For the 40 litres of hydraulic oil of a lathe, this part forms the floor and both long walls of an unpressurised tank; end plates, 650 mm apart, close it and hang it on the machine's bed, and a rim 340 mm deep lies on top, 240 mm above the underside, under a lid with pump and valves of about 65 kg. On the rear wall, measured from the left end and the underside as seen from the front, sit a clean-out ring (150 mm bore, 200 mm outside) at 300 and 120 mm, a G3/4 drain socket 40 mm across at 100 and 30 mm, and a level gauge with two M10 bolts at 550 mm, 102 and 208 mm up. It must stay oil-tight beside a running pump; 400 are built a year.

One sheet bent into a U gives floor and both long walls without a seam along the floor, where a leak would be worst. The ends, the rim, the clean-out ring and the drain socket remain to be welded tight. Inside it is 334 mm wide, so 40 litres stand 40,000,000 / (650 x 334) = 184 mm deep, 53 mm below the top.

Oil and lid weigh about 100 kg, or 1 kN. Between the end plates each wall takes half of 1 kN x 650 mm / 8, or 41 N m. At the 150 mm clean-out hole the 3 mm rear wall keeps 21,800 mm³, which gives 1.9 MPa. The thickness serves the sealing welds more than strength.

The 27 mm drain hole sits as low as its socket allows: the socket's edge clears the bend by 4 mm. The last 14 mm of oil are wiped out through the clean-out. Two 10.5 mm holes take the gauge's bolts.

S235 is laser cut, bent, welded and powder coated.

CAD program (OpenSCAD, mm):

```openscad
// Oil tank, in the machine's coordinates: its left end lies at x = 1150, its front at y = 1250 and its underside at z = 330.

$fn = 192;

TANK_WALL = 3;  // every inside bend radius is one thickness
LEVEL_SPAN = 106;
OIL_TANK = [1150, 1800, 1250, 1590, 330, 570];
CLEAN_OUT_X = 1450;
CLEAN_OUT_BORE = 150;

left = OIL_TANK[0];
right = OIL_TANK[1];
front = OIL_TANK[2];
rear = OIL_TANK[3];
low = OIL_TANK[4];
high = OIL_TANK[5];

// Places on the rear wall, in (x, z)
LEVEL_GAUGE = [1700, 485];
LEVEL_BOLTS = [for (side = [-1, 1]) LEVEL_GAUGE + [0, side * LEVEL_SPAN / 2]];
DRAIN = [1250, low + 30];
CLEAN_OUT = [CLEAN_OUT_X, (low + high) / 2];

eps = 0.01;

// A rectangle from one corner to the other, with its two lower corners rounded.
module trough(from, to, r) {
    hull() {
        for (y = [from[0] + r, to[0] - r])
            translate([y, from[1] + r]) circle(r);
        translate([from[0], from[1] + r])
            square([to[0] - from[0], to[1] - from[1] - r]);
    }
}

// The front, floor and rear of the tank, bent from one sheet.
module folded(t) {
    translate([left, 0, 0])
        rotate([90, 0, 90])
            linear_extrude(right - left)
                difference() {
                    trough([front, low], [rear, high], 2 * t);
                    trough([front + t, low + t], [rear - t, high + 1], t);
                }
}

// A hole through the rear wall.
module rear_hole(place, d) {
    translate([place[0], rear - TANK_WALL - eps, place[1]])
        rotate([-90, 0, 0])
            cylinder(h = TANK_WALL + 2 * eps, d = d);
}

difference() {
    folded(TANK_WALL);
    for (place = LEVEL_BOLTS) rear_hole(place, 10.5);
    rear_hole(DRAIN, 27);
    rear_hole(CLEAN_OUT, CLEAN_OUT_BORE);
}
```
